- It turns the two legs of a walking toy, half a turn apart, at up to 88 rpm.
- Datum: the toy's middle plane; positions along the shaft, left positive.
- Bearings: holes in two steel plates, 0.5 mm thick, with outer faces at −7.0 and +7.0.
- A driving pinion, 3.2 mm long with a 2.65 mm bore, sits from −4.6 to −1.4 and must not slip.
- Cranks: one outside each plate, inner faces at −7.2 and +7.2, each 4 mm deep. Their angle must come right without a jig.
- Torque: 21 N mm.
- Worst load: a child pulls a leg with 67 N, acting 17.4 mm from the middle.
- Drop of oil, indoors.
- 100,000 a year.

Bending by a pulled leg decides the size, not torque. The pull acts 10.4 mm outside the plate, so the moment is 67 × 10.4 = 697 N mm. At 2.5 mm diameter that is about 450 MPa, and about 580 where the crank's flat begins; at 2 mm even the full round would see near 890. I take 2.5 mm, in bolt steel for its strength over soft wire, and test it.

A flat at each end, 0.85 mm from the axis, sets the crank's angle. The two flats face opposite ways, which gives the half turn without a jig. Where each flat ends, at 7.2 mm, a step stops the crank, so it can't be pressed against the plate.

The pinion's seat is 2.7 mm thick, for a press fit of 0.05 mm. It rises by a short cone, and the pinion slides freely over the 2.5 mm end before it bites. A 3.2 mm collar stops it at −1.4. Heading from wire forms these steps without cutting them from bar.

The model, in FreeCAD:

```python
"""Crankshaft. A flat at each end, on opposite sides, sets the cranks half a turn apart; its step stops them."""

import FreeCAD as App
import Part
from FreeCAD import Vector

GEAR_T = 0.5
PINION_FACE = 2.2
PINION_HEAD = (0.6, 0.5)  # of the riveted hub: how much wider, how high
CRANK_PINION_X = -3.6  # the shoulder that carries its gear
CRANKSHAFT_D, CRANK_SEAT_D = 2.5, 2.7
COLLAR_D, COLLAR_T = 3.2, 1
LEAD_IN = 0.15
POINT = 0.6
CRANK_X = 7.2
CRANK_WEB = 4
CRANK_FLAT = 0.85


def turned(profile):
    """A solid of revolution about z, from (radius, z) points."""
    points = [Vector(r, 0, z) for r, z in profile]
    face = Part.Face(Part.makePolygon(points + points[:1]))
    return face.revolve(Vector(0, 0, 0), Vector(0, 0, 1), 360)


def stepped(start, steps):
    """The profile of a shaft with pointed ends, from its steps as (diameter, to z). The first step rises to the pinion's seat by a cone, and the others are shoulders."""
    profile, (first, _), (last, end) = [], steps[0], steps[-1]
    for (d, z), (following, _) in zip(steps, steps[1:]):
        profile += [(d / 2, z), (following / 2, z if profile else z + 2 * LEAD_IN)]
    return [(0, start), ((first - POINT) / 2, start), (first / 2, start + POINT), *profile, (last / 2, end - POINT), ((last - POINT) / 2, end), (0, end)]


def crankshaft_steps():
    collar = CRANK_PINION_X + PINION_FACE
    return [(CRANKSHAFT_D, CRANK_PINION_X - GEAR_T - PINION_HEAD[1]), (CRANK_SEAT_D, collar), (COLLAR_D, collar + COLLAR_T), (CRANKSHAFT_D, CRANK_X + CRANK_WEB)]


shaft = turned(stepped(-CRANK_X - CRANK_WEB, crankshaft_steps()))
flat = Part.makeBox(CRANKSHAFT_D, 2 * CRANKSHAFT_D, CRANK_WEB, Vector(CRANK_FLAT, -CRANKSHAFT_D, CRANK_X))
for turn in (0, 180):
    shaft = shaft.cut(flat.rotated(Vector(0, 0, 0), Vector(0, 1, 0), turn))

result = shaft
Part.show(result)
```
